Under the straps of a quadcopter, the battery tends to creep along the smooth roof plate. A thin layer between them should stop it. Datum: craft centre, nose towards -y.

- The roof is flat, and 35 mm wide under most of the battery.
- The battery is 44 mm wide and lies between y = -17 and 53.
- Screw heads 6.7 mm across lie flush in the roof at (±10.5, -32), (±11, 27) and (±11, 69). They must stay reachable with the layer in place.
- A 7 mm hole at (0, 61) stays open.
- Allow for a sideways push of 18 N from the 205 g battery.
- The layer stays on the roof when the battery is changed.
- Dry outdoor use, up to 35 °C.
- 300 a year.

Grip on a smooth battery calls for rubber, and staying put calls for adhesive. I cut the pad from self-adhesive EPDM sheet, 1.5 mm thick, which stands weather well. A laser cuts it without a die.

It measures 24 x 84 mm, from y = -28.5 to 55.5. That supports the battery's full length and stops before the front screws and the 7 mm hole. Two round bites, 3.8 mm in radius, leave the middle screws free.

A staggered pattern of 91 holes, 1.6 mm each, gives the surface its texture. They go right through, so they are cut in the same job as the outline. The pattern leaves out the places next to the bites, where the rubber would become thin.

Some 1,300 mm² of rubber touches the battery's flat underside, so 18 N is only 0.014 MPa of shear. The rubber and its adhesive bear that easily, but the battery itself is held by friction, and that takes tight straps. With an assumed coefficient of 0.5 on the smooth battery, they must press it down with 18 / 0.5 = 36 N. Two straps have four runs down the battery's sides, and below it these slope in at 45° to pass under the narrower roof. So each run needs 36 / (4 x cos 45°) = 13 N of tension, which a firm pull by hand exceeds.

The model, in CadQuery:

```python
"""Battery pad. The origin is the middle of its underside, 13.5 mm behind the craft's centre (PAD_Y); the nose is towards -y."""

import math
import cadquery as cq

PAD_T = 1.5
SINK_D = 6.8  # ISO 10642 M3
MID_POST = (11, 27)
PAD = (24, 84)
PAD_Y = 13.5
PAD_PITCH = 4
PAD_HOLE = 1.6


def pair(x, y):
    return [(x, y), (-x, y)]


PAD_HOLES = [(x, y) for row in range(-10, 11) for k in range(-4, 5) if (k + row) % 2 == 0 for x, y in [(k * PAD_PITCH / 2, row * PAD_PITCH * 0.9)] if math.dist((abs(x), y + PAD_Y), MID_POST) > 6]

pad = (
    cq.Workplane("XY")
    .box(*PAD, PAD_T, centered=(True, True, False))
    .edges("|Z")
    .fillet(4)
    .pushPoints(pair(MID_POST[0], MID_POST[1] - PAD_Y))
    .circle(SINK_D / 2 + 0.4)  # leaves the top plate's screws free
    .cutBlind(PAD_T)
    .pushPoints(PAD_HOLES)
    .circle(PAD_HOLE / 2)  # the grip's dimples are cut through
    .cutBlind(PAD_T)
)

result = pad
```
